Between a drone's motor and the milled housing of its speed controller lies a cover that keeps dirt and spray out. The housing is 136 x 70 mm with 12 mm corners and reaches from x = -88 to 48, with the motor's axis as datum. Four M4 motor screws pass at (±26, ±28.5) and clamp the cover under the motor's flat foot; two more M4 screws hold a hood at (-72, ±28.5). Insulating sleeves of 8.1 mm pass at x = -36, y = -10, 0 and 10. Three capacitors of 12.5 mm stand up through it at x = -72, y = -13.5, 0 and 13.5. On the axis a 16 mm washer turns at up to 3,700 rpm at the cover's own level. The motor gives 265 N of thrust and 13 N m. The line needs 120 a year, and all joints get sealant.

The motor's force reaches this cover only as clamping and friction between flat faces, so it needs flatness and no bending strength. A soft plastic sheet would creep under the screws and let them go slack. I cut it from 2 mm 6061-T6 by laser, tumble it to take off the burrs, and anodise it.

The outline is that of the housing, so the edges run flush. The six screw holes are 4.5 mm. The torque puts 13 N m / (4 x 38.6 mm) = 84 N on each motor screw, which friction between the clamped faces takes.

The middle hole is 22 mm and leaves 3 mm all round the turning washer. The sleeves get 8.3 mm holes, close enough for sealant to fill. One window of 18 x 44 mm serves all three capacitors, with at least 2 mm round them; three separate holes would leave strips of only 1 mm or less between them.

CAD program (CadQuery, mm):

```python
"""Housing lid."""

import cadquery as cq

CLEAR = {3: 3.4, 4: 4.5, 5: 5.5, 6: 6.6}  # clearance holes for metric screws
WINDOW_R = 4
CLAMP_OUT = 48
HOUSING_IN = -88
HOUSING_W = 70
HOUSING_R = 12
MOTOR_SCREWS = [(x, y) for x in (-26, 26) for y in (-28.5, 28.5)]
HOOD_X = -72
HOOD_SCREWS = [(HOOD_X, y) for y in (-28.5, 28.5)]
LID_T, LID_HOLE, CAP_WINDOW = 2, 22, (18, 44)
PHASES = [(-36, y) for y in (-10, 0, 10)]
PHASE_HOLE = 8

window = (
    cq.Workplane("XY")
    .center(HOOD_X, 0)
    .rect(*CAP_WINDOW)
    .extrude(LID_T)
    .edges("|Z")
    .fillet(WINDOW_R)
)

lid = (
    cq.Workplane("XY")
    .center((HOUSING_IN + CLAMP_OUT) / 2, 0)
    .rect(CLAMP_OUT - HOUSING_IN, HOUSING_W)
    .extrude(LID_T)
    .edges("|Z")
    .fillet(HOUSING_R)
    .cut(window)
)

holes = (
    cq.Workplane("XY")
    .circle(LID_HOLE / 2)
    .extrude(LID_T)
    .pushPoints(MOTOR_SCREWS + HOOD_SCREWS)
    .circle(CLEAR[4] / 2)
    .extrude(LID_T)
    .pushPoints(PHASES)
    .circle(PHASE_HOLE / 2 + 0.15)
    .extrude(LID_T)
)

result = lid.cut(holes)
```
